This is the front bar of a rectangular gimbal ring that lets a probing mast tilt, ten a year, under a weather cover. Measured from the roll axis, which passes square through the bar's middle, the ring's side bars butt against its ends at 100 mm left and right, each with two M8 screws 19 above and below the axis. In front it carries a pivot pin with a 20 mm spigot, 6 long, and a 50 mm flange with four M5 on a 38 circle, which takes 780 N upward, and also a steel lever that reaches round that flange to an actuator pushing with 1,000 N at 200 mm to the left.

Its ends must be square and its pivot seat true to them, or the ring binds, so the bar is milled from 6061 plate: 200 × 60 × 20 mm. Bending is slight; 780 N in the middle gives about 3 MPa. The thickness comes from the end screws, since M8 in 20 mm leaves 6 mm of metal at each side. They go 18 deep.

The pivot's spigot sits in a 20 mm bore, 7 deep, so its flange always seats first.

The lever is the hard case. Three M8 screws on the actuator's side, at 55, 55 and 75 from the axis, would have to hold up to 2,800 N each by friction. A fourth, 85 beyond the axis, widens the group, and the worst screw then holds 1,000 × 175 × 110/17,050 − 250 = 880 N. All four are tapped right through.

The part in FreeCAD (millimetres):

```python
"""Ring front."""

import math
import FreeCAD as App
import Part
from FreeCAD import Vector

SIDES = (1, -1)  # left, right
X = Vector(1, 0, 0)
Z = Vector(0, 0, 1)
PITCH = {3: 0.5, 4: 0.7, 5: 0.8, 6: 1, 8: 1.25, 10: 1.5, 12: 1.75}
LEAD_IN = 0.5
RING_X = 100
RING_T = 20
RING_END_H = 60
RING_SCREW_ZS = (-19, 19)
TRUNNION_PCD = 38
TRUNNION_PILOT = 6
LEVER_SCREWS = ((55, -18), (55, 18), (75, 0), (-85, 0))


def circle_of(diameter, angles=(45, 135, 225, 315)):
    return [(diameter / 2 * math.cos(math.radians(a)), diameter / 2 * math.sin(math.radians(a))) for a in angles]


def bar(xs, ys, zs):
    """A block between two values on each axis."""
    corner = Vector(min(xs), min(ys), min(zs))
    return Part.makeBox(abs(xs[1] - xs[0]), abs(ys[1] - ys[0]), abs(zs[1] - zs[0]), corner)


def hole(shape, places, d, depth, axis=Z):
    """Holes that go in against axis."""
    return shape.cut([Part.makeCylinder(d / 2, depth, Vector(*p), axis * -1) for p in places])


def blind_thread(shape, places, d, depth, axis=Z):
    """Tapped holes, drilled three pitches deeper."""
    shape = hole(shape, places, d, depth, axis)
    return hole(shape, places, round(d - PITCH[d] + 0.01, 1), depth + 3 * PITCH[d], axis)


def seat(shape, place, d, depth):
    """A bore with a lead-in."""
    shape = hole(shape, [place], d, depth)
    return shape.cut(Part.makeCone(d / 2, d / 2 + LEAD_IN, LEAD_IN, Vector(*place) - Z * LEAD_IN))


def ring_end():
    """About the roll axis: x points left, y up, and z from the back face to the front one, on which the pivot pin (the trunnion) sits."""
    shape = bar((-RING_X, RING_X), (-RING_END_H / 2, RING_END_H / 2), (0, RING_T))
    for s in SIDES:
        shape = blind_thread(shape, [(s * RING_X, z, RING_T / 2) for z in RING_SCREW_ZS], 8, 18, X * s)
    shape = seat(shape, (0, 0, RING_T), 20, TRUNNION_PILOT + 1)
    return hole(shape, [(x, y, RING_T) for x, y in circle_of(TRUNNION_PCD)], 5, RING_T)


part = ring_end()
part = hole(part, [(x, z, RING_T) for x, z in LEVER_SCREWS], 8, RING_T)

result = part.removeSplitter()
Part.show(result)
```
